Design the pin that guides a heavy module on to a vehicle's lift frame. Two of them hang under the module.

Datum: the underside of the module's 8 mm mounting plate, depths measured downward. The plate has a reamed 20 mm hole, and an M10 screw with a 40 mm washer comes from above, its thread reaching 16 below the washer. Seated, the socket is a 30.4 hole in a 5 mm steel plate whose top face is at 3. For one of the two pins it is a slot, 4 longer along the line between the pins, which leaves their distance free. Below it the frame has a 36 hole, then a 20 hole at a depth of 34 to 38. Nothing may reach deeper than 45.

The module can arrive 12 mm off. It must be within 3 mm of centre while it is still 18 mm above its seat, because latches stand close there. Braking loads the pin with 1.2 kN sideways. Chips and grit are usual. 100 a year.

Two conditions shape the taper. To catch 12 mm in a 30.4 hole, the tip may be 6 across: (30.4 - 6)/2 = 12.2. And with 18 mm still to go, the socket's edge is at a depth of 21, where the pin must already be at least 24.4 thick.

So the pin is a 30 mm cylinder for the first 15 mm, then tapers over 26 mm to the tip. At a depth of 21 it measures 24.5, just enough. Its total of 41 stays within 45, and it is 12.5 thick where it enters the 20 mm hole.

A spigot of 19.95 centres it in the plate. It is 7 long, 1 less than the plate, so the washer clamps the plate against the pin's shoulder. The M10 thread is 17 deep.

Sideways load is no problem at this thickness. Wear is, so it is turned from quenched and tempered 42CrMo4 and blackened.

CAD program (OpenSCAD, mm):

```openscad
// Centring cone.
// Hangs under the module, its shoulder on z = 0, and finds a socket that is
// up to 12 off; z points down, so it is drawn tip up.

$fn = 96;

RAIL_T = 8;
CONE_D = 30;
CONE_TIP = 6;
CONE_L = 41;
CONE_TAPER = 26;
CONE_SPIGOT = 20;
CONE_TAP = 17;
PITCH = 1.5;  // M10

back = 1 - RAIL_T;
spigot_d = CONE_SPIGOT - 0.05;
lead_in = 0.5;
eps = 0.01;

// Hole up from z = 0, to depth.
module drill(d, depth) {
    translate([0, 0, -eps])
        cylinder(d = d, h = depth + eps);
}

// Blind thread from z = 0, drilled three pitches deeper.
module tap(d, pitch, depth) {
    drill(d, depth);
    drill(d - pitch, depth + 3 * pitch);
}

module centring_cone() {
    difference() {
        rotate_extrude()
            polygon([
                [0, back],
                [spigot_d / 2 - lead_in, back],
                [spigot_d / 2, back + lead_in],
                [spigot_d / 2, 0],
                [CONE_D / 2, 0],
                [CONE_D / 2, CONE_L - CONE_TAPER],
                [CONE_TIP / 2, CONE_L],
                [0, CONE_L]
            ]);
        translate([0, 0, back])
            tap(10, PITCH, CONE_TAP);
    }
}

centring_cone();
```
